- Protects the bow of a 14 kg motorised rescue buoy, and whatever it runs into: quays, boat sides, people.
- Datum: the bow's tip on the centreline. The hull's skin is given as a surface. Its edge in plan lies about 60 mm aft at 180 mm either side of the centreline, and 117 mm aft at 285 mm.
- Six blind M4 inserts in the hull's underside, square to the skin: at ±70, ±180 and ±285 mm across, and 39, 83 and 149 mm aft.
- Each takes a button screw with a 12 mm washer and a spacer sleeve, 6 mm outside, that ends 2.7 mm above the skin.
- On deck, stay ahead of the camera mount, whose round pad ends 58 mm aft on the centreline.
- Sun, salt water and cold.
- 1,000 a year.

Knocks come from any forward direction, so one piece wraps the whole bow, about 720 mm across. It is moulded in EPDM, which stands sun and salt water. Its back is the hull's own surface, so a blow spreads over the skin instead of the screws. On the centreline about 15 mm of rubber lies ahead of the hull.

The screws enter from below, out of the way of hands on deck. Under each washer the lip is 3.5 mm thick. The sleeve stops the washer at 2.7 mm, so the rubber is squeezed 0.8 mm and can't be crushed further.

Each washer sits in a pocket with a 13 mm floor. The pockets stand square to a sloping skin, so their sides flare by 38 degrees, which lets the mould's slides draw straight down. The 6 mm sleeve holes are punched afterwards. A raised block marks the nose, with a small swelling of the leading edge either side.

The part in FreeCAD (millimetres):

```python
"""Bumper. x runs across, starboard positive, and z from stern to bow; the bow's tip lies at y = 0, z = 997, and the deck faces -y."""

import math
import FreeCAD as App
import Part
from FreeCAD import Vector

JET_X, PONTOON_R, SEAM_Z = 256, 70, 253  # pontoon axis from the centreline, its radius, joint to the jet housing
HALF_BEAM, BAR_R = 399, 14.5  # over the handles; handle bar
STEM_Z, BOW_SWEEP, BOW_ROUND = 997, 0.62, 75  # bow edge under the bumper, a hyperbola
ARCH_Z, ARCH_R = 440, 235  # crown and radius of the arch between the legs
QUARTER = (352, 342)  # a point on the 45 degree aft edge of the handles
SHOULDER = (375, 809)  # a point on their forward edge
SLOTS = [(405, 557, 45, 14), (613, 761, 14, 22)]  # handle slots: aft end, forward end, and the rounding of the outer corner at each
FORE_AT, FORE_ANGLE, FORE_H, FORE_SLOPE = (150, 955), 25, 25, 0.32  # each half of the foredeck is a plane that rises from the bow
WEB_H, TROUGH_H = 21, 29  # deck at the arch, and in the troughs for the rider's arms
RIDGE_X, RIDGE_Z, RIDGE_BEND, RIDGE_RUN = 90, 791, 430, 44  # grip ridge: a parabola, and the width of its aft wall
CROWN_Z, CROWN_H, CROWN_R = 755, 105, 300  # the hump's top is a sphere, which the hatch continues
HUMP_HALF, HUMP_TAPER, HUMP_SIDE = 82, 0.22, 1.7  # its half width at the crown, narrowing toward the bow; slope of its sides
RAMP_Z, RAMP_H, RAMP_SLOPE = 619, 63, 0.68  # its aft slope, at the sensor cover
NOSE_H, NOSE_SLOPE = 62, 0.38  # its forward slope, at the camera mount
MOUNT_Z, MOUNT_H = 920, 69  # level pad for the camera mount
LAMP_Z, PAD_H, PAD_R = 668, 76, 33  # teardrop pad on each shoulder
BOWL_Z, BOWL_HALF, BOWL_DEPTH = 522, (71, 60), 50  # carry recess
BELLY_H, KEEL_H, KEEL_Z = 52, 95, 750  # underside
DEGREE = 8
NODES = [(1 - math.cos(math.pi * k / DEGREE)) / 2 for k in range(DEGREE + 1)]
NET_X = [0, 28, 56, 84, 112, 146, 182, 220, 256, 296]
NET_AFT = [456, 455, 450, 441, 429, 410, 385, 335, 332, 330]
NET_FORE = [970, 968, 963, 955, 944, 928, 911, 891, 871, 848]
NET_CENTRE = [456, 485, 522, 560, 592, 630, 675, 730, 785, 820, 852, 888, 925, 970]
NET_SIDE = [330, 364, 396, 455, 510, 566, 604, 645, 685, 727, 768, 797, 823, 848]
NET_HANDLE = [324, 357, 380, 385, 385, 385, 385, 385, 385, 385, 376, 358, 332, 304]
NET_SLOTS = [(2, 5), (6, 10)]
BUTTON_X, BUTTON_Z, BUTTON_H, BUTTON_TILT = 20, 869, 79, 15  # power button to port, charging socket to starboard
BUMPER = [(0, 949, 1007, 50, 50, 42), (49, 947, 1002, 45, 50, 41), (90, 937, 988, 38, 45, 40), (131, 922, 969, 37, 44, 40), (170, 905, 950, 37, 43, 39), (190, 896, 940, 36, 43, 39),
          (210, 886, 936, 36, 47, 38), (251, 852, 914, 40, 48, 40), (280, 835, 898, 40, 47, 40), (306, 828, 883, 35, 43, 36), (335, 825, 866, 25, 34, 29), (360, 827, 851, 10, 21, 19)]
CREST_RUN, CREST_BLEND, BLOCK_HALF, BLOCK_CREST, BLOCK_Z, BLOCK_CROWN = 12, 0.35, (49, 30), 66, 1008, 2.5  # the crest is rounded over this share of its run; the nose block is crowned
KNOB_X, KNOB_HALF, KNOB_HIGH = 120, 20, 6  # a swelling of the leading edge, either side of the block
BUMPER_SCREWS = [(70, 958), (180, 914), (285, 848)]
BUMPER_LIP = 3.5
BUMPER_SLEEVE = (4.3, 6, 3)
BUMPER_POCKET = (13, 14, 38)  # for each washer: floor, height, and a flare that lets its slide draw straight down
SIDES = (1, -1)  # starboard, port


def blend(a, b, width):
    """The smaller of a and b, filleted where they differ by less than width."""
    near = max(width - abs(a - b), 0) / width
    return min(a, b) - near**3 * width / 6


def cove(a, b, width):
    """The larger of a and b, filleted likewise."""
    return -blend(-a, -b, width)


def ease(value, start, end):
    """0 at start, 1 at end, smooth between."""
    t = min(max((value - start) / (end - start), 0), 1)
    return t**3 * (10 - 15 * t + 6 * t * t)


def fore_run(x, z):
    """Distance aft of the foredeck's leading line."""
    turn = math.radians(FORE_ANGLE)
    return (FORE_AT[0] - x) * math.sin(turn) + (FORE_AT[1] - z) * math.cos(turn)


def deck_height(x, z):
    """The deck between the pontoons: troughs, grip ridge, foredeck and hump."""
    trough = WEB_H + (TROUGH_H - WEB_H) * ease(z, ARCH_Z - 60, RAMP_Z) + 8 * ease(x, 170, 0) * ease(z, ARCH_Z, RAMP_Z)
    ridge = RIDGE_Z - cove(blend(x, 235, 60) - RIDGE_X, 0, 30) ** 2 / RIDGE_BEND
    ahead = cove(z - ridge, HUMP_HALF + 5 - x - 60 * ease(z, ridge - 20, ridge - 110), 40)
    fore = FORE_H + FORE_SLOPE * blend(fore_run(math.hypot(x, 10), z), 136, 24)
    deck = trough + (fore - trough) * ease(ahead, -RIDGE_RUN / 2, RIDGE_RUN / 2) * ease(z, RAMP_Z, RAMP_Z + 120)
    sphere = CROWN_H - CROWN_R + math.sqrt(max(CROWN_R**2 - x * x - (z - CROWN_Z) ** 2, 0))
    nose = NOSE_H - NOSE_SLOPE * (z - MOUNT_Z) - x * x / (2 * CROWN_R) - 80 * ease(z, 860, 700)
    top = blend(cove(sphere, nose, 4), RAMP_H + RAMP_SLOPE * (z - RAMP_Z) - x * x / (2 * CROWN_R), 12)
    half = HUMP_HALF - HUMP_TAPER * cove(z - CROWN_Z, -30, 60)
    hump = top - (HUMP_SIDE - 0.7 * ease(z, 830, 920) - 0.7 * ease(z, 720, 600)) * cove(x - half - 3, 0, 16)
    deck = cove(deck, hump, 36)
    switches = BUTTON_H + 0.6 - (z - BUTTON_Z) * math.tan(math.radians(BUTTON_TILT))
    deck += (switches - deck) * ease(math.hypot(cove(x - BUTTON_X, 0, 8), z - BUTTON_Z), 42, 14)
    return deck + (MOUNT_H - deck) * ease(math.hypot(x, z - MOUNT_Z + 3), 35, 16)


def belly_depth(x, z):
    """The underside between the pontoons: a shallow keel that rises to the bow."""
    keel = (KEEL_H - BELLY_H) * ease(x, 230, -20) * ease(z, ARCH_Z, KEEL_Z)
    belly = WEB_H + (BELLY_H - WEB_H) * ease(z, ARCH_Z - 150, ARCH_Z + 110) + keel
    return blend(belly, FORE_H + 0.36 * fore_run(math.hypot(x, 60), z), 30)


def plumb_line(x, z, side):
    """The hull along the line through (x, z), on the deck's side (1) or the belly's (-1): a function of h that is 0 on the skin and negative inside."""
    x = abs(x)
    rise = math.hypot(BOW_ROUND, BOW_SWEEP * x)
    bow = (z - STEM_Z + rise - BOW_ROUND) / math.hypot(1, BOW_SWEEP**2 * x / rise)
    shoulder = 0.85 * (x - SHOULDER[0]) + 0.53 * (z - SHOULDER[1])
    edge = cove(cove(cove(bow, shoulder, 30), x - HALF_BEAM, 55), (x - QUARTER[0] + QUARTER[1] - z) / math.sqrt(2), 45)
    arch = ARCH_R - math.hypot(x, z - ARCH_Z + ARCH_R)
    web = cove(cove(edge + 16 * ease(x, JET_X, HALF_BEAM + 20), arch, 20), blend(x - JET_X, SLOTS[1][1] + 2 - z, 40), 25) + 60 * ease(z, SEAM_Z + 70, SEAM_Z)
    grip = edge
    for aft, forward, aft_round, forward_round in SLOTS:
        grip = cove(grip, -cove(cove(x - HALF_BEAM + 2 * BAR_R, aft - z, aft_round), z - forward, forward_round), 10)
    grip = cove(cove(grip + 30 * ease(z, SEAM_Z + 90, SEAM_Z), z - SLOTS[1][1] - 85, 50), JET_X + 5 - x, 20)
    web_h = deck_height(x, z) if side > 0 else belly_depth(x, z)
    web_rim = 26 + 54 * ease(x, JET_X - 110, HALF_BEAM - 70) * ease(z, RAMP_Z, CROWN_Z)
    grip_h = BAR_R + 8 * ease(x, HALF_BEAM - 20, JET_X + 50)
    tube = math.hypot(x - JET_X, max(z - 730, 0) * 0.66)
    bowl = BOWL_DEPTH * ease(cove(math.hypot(x, abs(z - BOWL_Z) * ease(abs(z - BOWL_Z), -12, 12) + 22) - BOWL_HALF[1] - 22, x - BOWL_HALF[0], 14), 9, -23) * (side > 0)
    along = min(max(z - LAMP_Z, 0), 130)
    pad_rim = math.hypot(x - JET_X, z - LAMP_Z - along) - PAD_R + 11 * ease(along, -10, 80)
    pad = max(1 - cove(pad_rim, 0, 7) / 30, 0) ** 3 * ease(z, 815, 745) * (side > 0)

    def slab(plan, rim, high, h):
        return rim * (math.hypot(max(plan + rim, 0) / rim, h / high) - 1)

    def outside(h):
        h += bowl
        body = blend(math.hypot(tube, h) - PONTOON_R, slab(web, web_rim, web_h, h), 40)
        body = blend(body, slab(grip, grip_h, grip_h, h), 42)
        return body + (h - PAD_H - body) * pad

    return outside, -bowl


def root(f, a, b):
    """Where f passes 0 between a and b."""
    fa, fb = f(a), f(b)
    while abs(fb) > 1e-11 and abs(b - a) > 1e-12:
        c = b - fb * (b - a) / (fb - fa)
        fc = f(c)
        a, fa = (b, fb) if fc * fb < 0 else (a, fa / 2)
        b, fb = c, fc
    return b


def skin(x, z, side, rim=False):
    """The point of the skin over (x, z)."""
    outside, low = plumb_line(x, z, side)
    h = 0 if rim else root(outside, low, 2 * CROWN_H)
    return Vector(x, -side * h, z)


def mix(a, b, t):
    return tuple(p + (q - p) * t for p, q in zip(a, b))


def outline_point(inner, outer):
    """Where the line from a point inside the hull to one outside crosses its outline."""
    return mix(inner, outer, root(lambda t: plumb_line(*mix(inner, outer, t), 1)[0](0), 0, 1))


def patch_grids():
    """For each patch, its grid of (x, z, lies on the outline)."""
    last = len(NET_SIDE) - 1
    net = []
    for k in range(last + 1):
        line = lambda row, x: NET_CENTRE[row] + (NET_SIDE[row] - NET_CENTRE[row]) * x / NET_X[-1]
        row = [(x, line(k, x) + (aft - line(0, x)) * (1 - k / last) ** 3 + (fore - line(last, x)) * (k / last) ** 3) for x, aft, fore in zip(NET_X, NET_AFT, NET_FORE)]
        net.append([*row, ((NET_X[-1] + NET_HANDLE[k]) / 2, NET_SIDE[k]), (NET_HANDLE[k], NET_SIDE[k])])
    leg = [(x, SEAM_Z) for x in NET_X[-3:]]
    cells = [(leg[i], leg[i + 1], net[0][7 + i], net[0][8 + i]) for i in range(2)]
    cells += [(*net[k][i:i + 2], *net[k + 1][i:i + 2]) for k in range(last) for i in range(11) if i < 9 or not any(a <= k < b for a, b in NET_SLOTS)]
    grids = [[[(*mix(mix(a, b, u), mix(c, d, u), v), False) for u in NODES] for v in NODES] for a, b, c, d in cells]
    # rim patches run from the net's border toward an aim outside the hull, and end on the outline
    arch = [(p, mix(p, (0, SEAM_Z), 0.6)) for p in net[0][:8]] + [(leg[0], (100, SEAM_Z))]
    outer = [(leg[2], (400, SEAM_Z)), (net[0][9], (360, 270)), (net[0][10], (375, 280))]
    outer += [(p, mix(p, (120, 590), -0.2)) for p in [row[11] for row in net] + net[last][10:3:-1]] + [(p, (1.2 * p[0], p[1] + 70)) for p in net[last][3::-1]]
    borders = [arch, outer]
    for (a, b), (aft, forward, _, _) in zip(NET_SLOTS, SLOTS):
        ring = [*net[a][9:11], *(net[k][11] for k in range(a, b + 1)), net[b][10], *(net[k][9] for k in range(b, a - 1, -1))]
        borders.append([(p, (349, min(max(p[1], aft + 24), forward - 24))) for p in ring])
    for border in borders:
        for (a, aim_a), (b, aim_b) in zip(border, border[1:]):
            rays = [(p := mix(a, b, u), outline_point(p, mix(aim_a, aim_b, u))) for u in NODES]
            grids.append([[(*mix(p, q, math.sin(v * math.pi / 2)), v == 1) for v in NODES] for p, q in rays])
    return grids


def fitting():
    """The weights that turn points at the NODES into the poles of a Bezier curve through them."""
    rows = [[math.comb(DEGREE, k) * t**k * (1 - t) ** (DEGREE - k) for k in range(DEGREE + 1)] + [float(t == s) for s in NODES] for t in NODES]
    for k in range(DEGREE + 1):
        rows[k] = [v / rows[k][k] for v in rows[k]]
        rows = [row if i == k else [v - row[k] * p for v, p in zip(row, rows[k])] for i, row in enumerate(rows)]
    return [row[DEGREE + 1:] for row in rows]


def patch(points):
    """The Bezier face through a square grid of points at the NODES."""
    for _ in range(2):
        points = [[sum((p * w for w, p in zip(weights, row)), Vector()) for row in points] for weights in fitting()]
    surface = Part.BezierSurface()
    surface.increase(DEGREE, DEGREE)
    for i, row in enumerate(points, 1):
        for j, pole in enumerate(row, 1):
            surface.setPole(i, j, pole)
    return surface.toShape()


def mirrored(shape):
    return shape.mirror(Vector(0, 0, 0), Vector(1, 0, 0))


def fair_body():
    """The hull's fair shape ahead of the jet housings."""
    half = [patch([[skin(x, z, side, rim) for x, z, rim in row] for row in grid]) for grid in patch_grids() for side in (1, -1)]
    faces = half + [mirrored(face) for face in half]
    ends = Part.sortEdges([e for face in faces for e in face.Edges if abs(e.CenterOfMass.z - SEAM_Z) < 0.01])
    hull = Part.makeCompound(faces + [Part.Face(Part.Wire(end)) for end in ends])
    hull.sewShape()
    return Part.makeSolid(hull.Shells[0])


def belly(x, z):
    """The point of the belly over (x, z) and its outward normal."""
    point, e = skin(x, z, -1), 0.01
    h = point.y
    outside = plumb_line(x, z, -1)[0]
    slope = lambda dx, dz: plumb_line(x + dx, z + dz, -1)[0](h) - plumb_line(x - dx, z - dz, -1)[0](h)
    normal = Vector(slope(e, 0), outside(h + e) - outside(h - e), slope(0, e))
    normal.normalize()
    return point, normal


BUMPER_SEATS = [belly(side * x, z) for side in SIDES for x, z in BUMPER_SCREWS]


def round_recess(seat, diameter, depth, high=6):
    point, normal = seat
    return Part.makeCylinder(diameter / 2, depth + high, point - normal * depth, normal)


def bumper_row(x):
    """The bumper's sizes at x, on a smooth curve through its rows."""
    k = max(i for i, row in enumerate(BUMPER[:-1]) if row[0] <= x)
    before, a, b, after = BUMPER[max(k - 1, 0)], BUMPER[k], BUMPER[k + 1], BUMPER[min(k + 2, len(BUMPER) - 1)]
    t, run = (x - a[0]) / (b[0] - a[0]), b[0] - a[0]
    return [p + (q - p) * t * t * (3 - 2 * t) + run * t * (1 - t) * ((1 - t) * (q - o) / (b[0] - before[0]) - t * (r - p) / (after[0] - a[0])) for o, p, q, r in zip(before, a, b, after)][1:]


def bumper_crest(aft, front):
    return aft + min(CREST_RUN, (front - aft) / 3)


def bumper_section(x, aft, front, lip, crest, under):
    """Across the bumper: a bevel from the deck up to the rounded crest, a full round nose, and a lower lip."""
    run = bumper_crest(aft, front) - aft
    deep = front - aft - run
    nose = [Vector(x, -crest, aft + run), Vector(x, -0.9 * crest, aft + run + 0.62 * deep), Vector(x, -0.55 * crest, front), Vector(x, 0, front + 0.13 * deep),
            Vector(x, 0.55 * under, front), Vector(x, 0.9 * under, aft + run + 0.62 * deep), Vector(x, under, aft + run)]
    foot = Vector(x, -lip - 1.5, aft)
    knee = nose[0] - (nose[1] - nose[0]) * (CREST_BLEND * run / (0.62 * deep))
    corners = [nose[-1], Vector(x, under - 1, aft), foot, (knee + foot) * 0.5]
    round_nose = Part.BSplineCurve()
    round_nose.buildFromPolesMultsKnots(nose, [4, 1, 1, 1, 4], [0, 0.25, 0.5, 0.75, 1], False, 3)
    round_crest = Part.BezierCurve()
    round_crest.setPoles([corners[-1], knee, nose[0]])
    return Part.Wire([round_nose.toShape(), *(Part.LineSegment(a, b).toShape() for a, b in zip(corners, corners[1:])), round_crest.toShape()])


def bumper_form():
    """The bumper before the bow is taken out of it."""
    def rib(x):
        aft, front, *heights = bumper_row(x)
        return bumper_section(x, aft, front + KNOB_HIGH * ease(abs(x - KNOB_X), KNOB_HALF, 0), *heights)

    stations = sorted({*range(20, BUMPER[-1][0] + 1, 10), *range(KNOB_X - KNOB_HALF - 5, KNOB_X + KNOB_HALF + 10, 5)})
    half = Part.makeLoft([rib(x) for x in stations], True, False, False, 8)
    foot, top = BLOCK_HALF
    aft, front, lip, crest, under = bumper_row(foot)
    high = lambda x, fall: bumper_section(x, aft + 1 - fall, BLOCK_Z - fall / 2, BLOCK_CREST - 10 - fall, BLOCK_CREST - fall, under + 8)
    flank = Part.makeLoft([high(top, BLOCK_CROWN), bumper_section(foot, aft - 4, front - 9, lip + 1, crest + 1, under - 4)], True, True)
    block = Part.makeLoft([high(-top, BLOCK_CROWN), high(0, 0), high(top, BLOCK_CROWN)], True, False, False, 8)
    form = block.fuse([flank, mirrored(flank)]).removeSplitter()
    return form.fuse([half, mirrored(half)]).removeSplitter()


punched = True

floor, high, flare = BUMPER_POCKET
pockets = [Part.makeCone(floor / 2, floor / 2 + high * math.tan(math.radians(flare)), high, point + normal * BUMPER_LIP, normal) for point, normal in BUMPER_SEATS]
part = bumper_form().cut(fair_body())
part = part.cut(pockets)
if punched:
    part = part.cut([round_recess(seat, BUMPER_SLEEVE[1], 4) for seat in BUMPER_SEATS])

result = part
Part.show(result)
```
